- Plain bearing between a load disc and the fixed pivot it turns on.
- Datum: the disc's top face; up is positive.
- Disc: 65 mm bore from 0 down to -11 mm.
- Pivot: 49.82 mm diameter, up to -2.5 mm.
- A retaining washer, 58 mm across, lies on the pivot from -2.5 to +2.5 mm. It must hold the disc after 0.5 mm of lift.
- A load pad bolts onto the disc. Its pocket, 70 mm across and 4 mm deep, needs centring on the same axis.
- Pull 13 kN peak, sideways; under 9 rpm, with long rests.
- Needed: 300 a year.

The pull is high and the motion slow, which suits phosphor bronze on steel. The bush is turned and pressed into the disc with 0.095 mm of interference. I expect that to close about half of the pivot's play.

The washer has to lie low, so the bush opens to 60 mm down to -3 mm. The step there is what the washer catches after 0.5 mm of lift. Below it about 6.5 mm of plain bore is left: 13,000 / (50 x 6.5) = 40 MPa at peak, and half of that in steady towing.

A flange of 69.9 mm, 3 mm high, stands above the disc and centres the pad's pocket. So pad and disc share one axis without a further locating feature.

The model, in build123d:

```python
"""Bush."""

from build123d import *

LEAD = 0.5  # lead-in chamfer
FRAME_TOP = 146
DECK_T = 12
DECK_TOP = FRAME_TOP + DECK_T
DISC_T = 14
DISC_GAP = 3
DISC_Z = DECK_TOP + DISC_GAP
THRUST_WASHER = 1
THRUST_NEEDLE = 5
THRUST_H = THRUST_NEEDLE + 2 * THRUST_WASHER
SPOT_DEEP = 1
THRUST_Z = DECK_TOP - SPOT_DEEP
RECESS_DEEP = THRUST_Z + THRUST_H - DISC_Z
PIVOT_D = 50
BUSH_D, BUSH_PRESS, BUSH_FLANGE, BUSH_FLANGE_T = 65, 0.095, 70, 3
BUSH_MOUTH, BUSH_STEP = 60, 3  # the retainer lies down in the bush, so the pad stays thick over it


def outline(corners, plane=Plane.XY):
    """A face through corners (x, y); a third number rounds that corner."""
    turning = sum(a[0] * b[1] - b[0] * a[1] for a, b in zip(corners, [*corners[1:], corners[0]]))
    with BuildSketch(plane) as face:
        Polygon(*[c[:2] for c in (corners if turning > 0 else corners[::-1])], align=None)
        for corner in corners:
            if len(corner) == 3:
                fillet(face.vertices().sort_by_distance((*corner[:2], 0))[0], corner[2])
    return face.sketch


def half_section(corners):
    """The (radius, z) section of a round piece."""
    return outline(corners, Plane.XZ)


BUSH_L = DISC_T - RECESS_DEEP
PILOT_PLAY = 0.1  # the bush's flange centres the load pad

bore, r, rim = PIVOT_D / 2, (BUSH_D + BUSH_PRESS) / 2, (BUSH_FLANGE - PILOT_PLAY) / 2
with BuildPart() as bush:
    revolve(half_section([(bore, 1 - BUSH_L), (bore + 1, -BUSH_L), (r - LEAD, -BUSH_L), (r, 1 - BUSH_L), (r, 0, 0.4), (rim, 0), (rim, BUSH_FLANGE_T - LEAD),
                          (rim - LEAD, BUSH_FLANGE_T), (BUSH_MOUTH / 2, BUSH_FLANGE_T), (BUSH_MOUTH / 2, -BUSH_STEP, 0.8), (bore + LEAD, -BUSH_STEP), (bore, -BUSH_STEP - LEAD)]), Axis.Z)

result = bush.part
```
